Under the elbow of a robot arm, a ring of screws and a service plug must be covered, yet stay within reach of a dealer with a hex key. The arm's underside is flat there, but slopes up toward the tip from 10 mm past the elbow axis. A round recess, 111 mm across, goes 26 mm up from the flat part. At its bottom is a flat step, open inside 86 mm, with four M4 threads on a 96 mm circle at 30°, 150°, 210° and 330° from the arm's length. Workpieces pass below, so neither the cover nor its screws may hang more than 1 mm below the flat part. It carries no load and is used indoors; 600 a year are needed.

The threads lie 26 mm up inside the recess, so the cover becomes a cup whose rim rests on the step and whose floor lies level with the arm's flat underside. At 600 a year a simple two-part mould pays, and PC-ABS is tough enough for knocks. The cup is 110 mm across at the rim, with 3 mm walls and 1° of draft inside and out, and everything opens along the mould's axis.

Each screw sits at the end of a deep well, 8.6 mm wide at the mouth. It clamps only the last 3 mm of plastic against the step, so a short M4 x 8 will do and its head stays hidden. At the bevelled lower edge the wall beside a well would thin to about 0.75 mm. A notch 9 mm wide and 3.5 mm deep therefore opens each well to the cup's side there.

CAD program (CadQuery, mm):

```python
"""Elbow cap."""

import math
import cadquery as cq

CLEAR = {3: 3.4, 4: 4.5, 5: 5.5, 6: 6.6, 8: 9, 10: 11}
MOULD_DRAFT = 1
ELBOW_CAP = 110
ELBOW_CAP_PCD = 96
ELBOW_CAP_H = 26
ELBOW_CAP_ANGLES, ELBOW_CAP_NOTCH = (30, 150, 210, 330), (9, 3.5)  # at the lower edge a notch opens each screw's well to the side
COVER_WALL = 3


def tan(angle):
    return math.tan(math.radians(angle))


def turned(*profile):
    """A solid of revolution about z from (radius, z) corners."""
    return cq.Workplane("XZ").polyline(profile).close().revolve(360, (0, 0, 0), (0, 1, 0))


def cut_wells(body, tool):
    """Cut a tool, drawn about the z axis of a screw on +x, at each screw."""
    for angle in ELBOW_CAP_ANGLES:
        body = body.cut(tool.translate((ELBOW_CAP_PCD / 2, 0, 0)).rotate((0, 0, 0), (0, 0, 1), angle))
    return body


def drafted(size, x, height, angle):
    """A rounded rectangle drawn up from z = 0, narrowing by the angle."""
    length, width, radius = size
    outline = cq.Sketch().rect(length, width).vertices().fillet(radius)
    return cq.Workplane("XY", origin=(x, 0, 0)).placeSketch(outline).extrude(height, taper=angle)


def elbow_cap_outside():
    """A cup, open upward, with a well for each screw."""
    r, lean, floor = ELBOW_CAP / 2, ELBOW_CAP_H * tan(MOULD_DRAFT), ELBOW_CAP_H - COVER_WALL
    cap = turned((0, 0), (r - lean - 1.5, 0), (r - lean, 1.5), (r, ELBOW_CAP_H), (0, ELBOW_CAP_H))
    cap = cut_wells(cap, turned((0, 0), (4.3, 0), (4, floor), (CLEAR[4] / 2 + 0.05, floor), (CLEAR[4] / 2, ELBOW_CAP_H), (0, ELBOW_CAP_H)))
    width, depth = ELBOW_CAP_NOTCH
    return cut_wells(cap, drafted((2 * width, width, width / 2 - 0.05), width / 2, depth, MOULD_DRAFT))


def elbow_cap_inside():
    r, depth = ELBOW_CAP / 2 - COVER_WALL, ELBOW_CAP_H - COVER_WALL
    room = turned((0, COVER_WALL), (r - depth * tan(MOULD_DRAFT), COVER_WALL), (r, ELBOW_CAP_H), (0, ELBOW_CAP_H))
    return cut_wells(room, drafted((24, 13.6, 6.7), 5.2, ELBOW_CAP_H, MOULD_DRAFT))


result = elbow_cap_outside().cut(elbow_cap_inside())
```
